Inside a robot's forearm, this shaft takes torque from a gear wheel at the rear to a reducer in front: 46 N m at peak, 2750 rpm. Two more shafts turn inside it. All places are from its rear end. The wheel covers 0 to 27 mm, with a 50 mm bore and a key 8 wide, 5 high and 14 long. Bearings of 50 mm bore sit at 28 to 44 and 920 to 936 mm; the front one is fitted from the front. A seal runs at 44 to 52 mm. The reducer's socket opens at 989 mm and is 43 mm deep, with a 49.63 mm bore and a flat 23.52 mm from the axis to drive it. Within, a support ring of 40.7 mm outside diameter holds the next shaft at mid-length, and a 42 mm bearing and seal, 7 mm each, fit in the rear end. 150 a year.

The bearings ask for 50 mm outside and the support ring for 41 mm inside, so the shaft is a tube with a 4.5 mm wall. Hardened, ground hollow shaft would come ready for bearings and seal, but at 50 mm it is stocked with a bore of about 30 mm. So this tube is made to order: drawn to a 41 mm bore, hardened on the outside and ground to 50 mm. It is sawn to 1029 mm, which ends 3 mm short of the socket's floor.

Torque is no problem: 46 N m gives 3.4 MPa in the plain tube. Speed isn't either. Over 892 mm between bearings the bare tube would whirl near 9900 rpm.

The keyway is only 2.5 mm deep, because the wall is thin. A flat 45 mm long drives the socket. It is cut 1.5 mm under the 50 mm diameter, which makes it 1.3 mm deep on the slimmer nose, and it faces the same way as the keyway, so the wheel shows where the flat is.

Ahead of the front bearing's seat the shaft is ground to 49.6 mm. The bearing slides freely over this nose and is pressed only at its seat. The rear end is bored to 42 mm, 14 mm deep, for the inner bearing and its seal. A sharp mouth would shave the seal's rubber as it is pressed in, so a 20 degree cone, 1 mm long, leads into this bore. It opens the mouth to 42.7 mm, and the seal's rubber measures up to 42.3 mm before it is pressed in. The cone is no longer than that because the bearing sits right at the mouth: it keeps 6 mm of its 7 mm seat.

CAD program (CadQuery, mm):

```python
"""A4 shaft."""

import cadquery as cq

LEAD_IN = 0.5  # chamfer at seats, spigots and shaft ends
MOUTH_LEAD = (0.364, 1)  # the 20 degree cone that leads a seal into its bore: a side, long; short, where a bearing sits at the mouth ahead of the seal
SEAT = 0.011  # interference of a bearing's ring; in aluminium it is also set in retaining compound

BEARINGS = {"6806": (30, 42, 7)}  # bore, outside, width
ARM_FRONT = 755
SHAFT_SEALS = {"A5": (30, 42, 7)}
GEAR_PLANES = {"A4": -159}
ADAPTER_WALL = 22
NOSE_UNDER = 0.4

# A drive shaft along X from 0: a keyway for its wheel at the back, a flat in front; both face +Y.
d = 50
bore = 41
start = GEAR_PLANES["A4"]
end = 870
key_x = 19
key = (8, 5, 14)  # width, height, length
key_depth = 2.5
flat = (1.5, 45)  # depth under the full diameter d, length
nose = ARM_FRONT + ADAPTER_WALL - start  # where its last seat ends
seat = (42 - SEAT, BEARINGS["6806"][2] + SHAFT_SEALS["A5"][2])  # for the next shaft's bearing and seal: diameter, depth

length = end - start
r = d / 2
slim = (d - NOSE_UNDER) / 2  # the slimmer nose over which the bearings slide
seat_r = seat[0] / 2
side, long = MOUTH_LEAD

# half section, as (place, radius) corners
section = [
    (0, seat_r + side),
    (0, r),
    (nose, r),
    (nose + 1, slim),
    (length - 2, slim),
    (length, r - LEAD_IN),
    (length, bore / 2),
    (seat[1], bore / 2),
    (seat[1], seat_r),
    (long, seat_r),  # the lead-in meets the bore's wall at long
]

shaft = (
    cq.Workplane("XY")
    .polyline([(x, -radius) for x, radius in section])
    .close()
    .revolve(360, (0, 0, 0), (1, 0, 0))
)

keyway = (
    cq.Workplane("XZ", origin=(key_x, r - key_depth, 0))
    .slot2D(key[2], key[0])
    .extrude(-5)
)

flat_cut = cq.Workplane("XY").box(flat[1], r, 2 * d, centered=(False, False, True)).translate(
    (length - flat[1], r - flat[0], 0)
)

result = shaft.cut(keyway).cut(flat_cut)
```
